- Job: ends the swing of a needle arm at hard stops, and tells a light barrier when the arm is home.
- It sits on the arm's 8 mm column, which has a flat 0.5 deep on the side away from the arm.
- Angles count from the arm's direction at home, about the column. Stop pins, 3 across, stand at radius 10.9, at 114.8° and -24.8°. They must stop the arm at +6° and -96°.
- The barrier's 6 mm slot is centred 14 to the left of the arm's line. Its mouth lies 7 behind the column axis and opens toward the arm.
- Height: 7.8 between carriage and top plate with the lift at its top, where the swing is homed. Carriage, column and pins travel up to 70 down from there; the barrier stays under the top plate. A bearing flange takes the lowest 1.2; the pins reach up 5, the barrier down 6.
- Torque at a stop: 0.45 N m.
- 100 a year; dry.

One piece does both jobs, so stops and home signal keep their angle to each other. A single finger, 4 mm wide, points square to the arm. Its two flanks meet the pins, and its tip turns backward as a 2 mm blade that enters the barrier's slot 2.5 mm deep.

At a stop, 0.45 N m at 10.3 mm presses with 44 N. The finger's free root, 4 wide and 5 high, then bends at about 11 MPa, so aluminium 6061 is plenty.

The flag is 5 mm high. Set 0.3 mm above the bearing flange, it overlaps the pins by 3.5 mm and, with the lift at its top, is still 1.3 mm below the top plate.

Outline and reamed bore are milled in one set-up. The bore is only 0.03 mm over the column, which keeps the flag square. An M3 set screw bears on the column's flat and so fixes the angle.

The model, in build123d:

```python
"""Swing flag."""

from build123d import *

COLUMN_D = 8
FLAG = 5
FLAG_R = 8
FLAG_ARM = 2
LEAD_IN = 0.3
SWING_FLAG = [(FLAG_R, -FLAG_R, 6), (FLAG_R, FLAG_R - 1, 4), (FLAG_ARM, FLAG_R - 1, 1.6), (FLAG_ARM, 15, 1), (-9.5, 15, 0.5), (-9.5, 13, 0.5), (-FLAG_ARM, 13, 1.6),
              (-FLAG_ARM, FLAG_R - 1, 1.6), (-FLAG_R, FLAG_R - 1, 4), (-FLAG_R, -FLAG_R, 6)]
DOWN = (Align.CENTER, Align.CENTER, Align.MAX)
CUT = Mode.SUBTRACT


def outline(points):
    with BuildSketch() as flat:
        Polygon(*[p[:2] for p in points], align=None)
        for x, y, *corner in points:
            if corner:
                vertex = flat.vertices().sort_by_distance((x, y, 0))[0]
                fillet(vertex, corner[0]) if corner[0] > 0 else chamfer(vertex, -corner[0])
    return flat.sketch


def on_top(spots, z):
    return Locations(*[(x, y, z) for x, y in spots])


def bore(d, depth, lead_in=0):
    Cylinder(d / 2, depth, align=DOWN, mode=CUT)
    if lead_in:
        Cone(d / 2, d / 2 + lead_in, lead_in, align=DOWN, mode=CUT)


FLAG_BORE = COLUMN_D + 0.03

with BuildPart() as flag:
    extrude(outline(SWING_FLAG), FLAG, dir=(0, 0, 1))
    with on_top([(0, 0)], FLAG):
        bore(FLAG_BORE, FLAG, LEAD_IN)
    with Locations(Location((-FLAG_R, 0, FLAG / 2), (0, -90, 0))):
        bore(3, FLAG_R)

result = flag.part
```
